- Holds the top or bottom edge of a pane in an inward-opening window; fitted and removed from indoors.
- Datum: the pane's inner face.
- Opening in the window frame: 317 mm wide. The frame's inner face is 16 mm from the pane.
- 2 mm of sealant lies between pane and strip.
- Outside the glass, a fixed lip 14 mm high hides the pane's edge. The strip should not show past it.
- Upright strips at both ends meet this one on a 45° line from the opening's corners.
- Load: a gust of 800 Pa pushes the pane inward with about 110 N, shared by four strips.
- Indoor side, with condensation at times.
- 1,200 a year.

With 1,200 a year of one section, this is a moulding: oak run in lengths, then sawn. It fills the space exactly, 14 mm from the sealant to the frame's inner face and 14 mm high, so from outside it hides behind the lip.

Both ends are mitred at 45° across the full height, which closes the corners with the upright strips. The long edge is the full 317 mm of the opening.

Only the corner that shows in the room is rounded, to 6 mm, so that it wipes clean and holds paint. The other corners stay square to bed on the frame and the sealant. The gust's share is under 30 N a strip, which a 14 mm square of oak carries easily. The size comes from the space to be filled and from leaving enough wood to nail through without splitting.

CAD program (CadQuery, mm):

```python
"""End bead. The pane's inner face is at y = 32, and +y points into the room; z = 0 is the edge of the opening."""

import cadquery as cq

LEAF_W = 900
LEAF_T = 48
STILE = 85
OPEN_X = LEAF_W / 2 - STILE
WINDOW_W = 2 * OPEN_X
BED = 2  # sealant on both faces of the glass
SASH_GAP, SASH_FLAT, RIB, BAR_CORE = 4, 37, 14, 14
RIB_BACK = 26
SASH_W = WINDOW_W - 2 * SASH_GAP
LIGHT_W = (SASH_W - BAR_CORE) / 2 - SASH_FLAT
GLASS_T = 4
BEAD_R = 6
GLASS_Y = RIB_BACK + BED

face = GLASS_Y + GLASS_T + BED
length = LIGHT_W

# 45 degree mitres at both ends, longest at z = 0
mitred = (
    cq.Workplane("XZ")
    .polyline([(-length / 2, 0), (length / 2, 0), (0, length / 2)])
    .close()
    .extrude(-2 * LEAF_T)
)

piece = (
    cq.Workplane("YZ")
    .moveTo(face, 0)
    .lineTo(face, RIB)
    .lineTo(LEAF_T - BEAD_R, RIB)
    .tangentArcPoint((LEAF_T, RIB - BEAD_R), relative=False)
    .lineTo(LEAF_T, 0)
    .close()
    .extrude(length / 2, both=True)
    .intersect(mitred)
)

result = piece
```
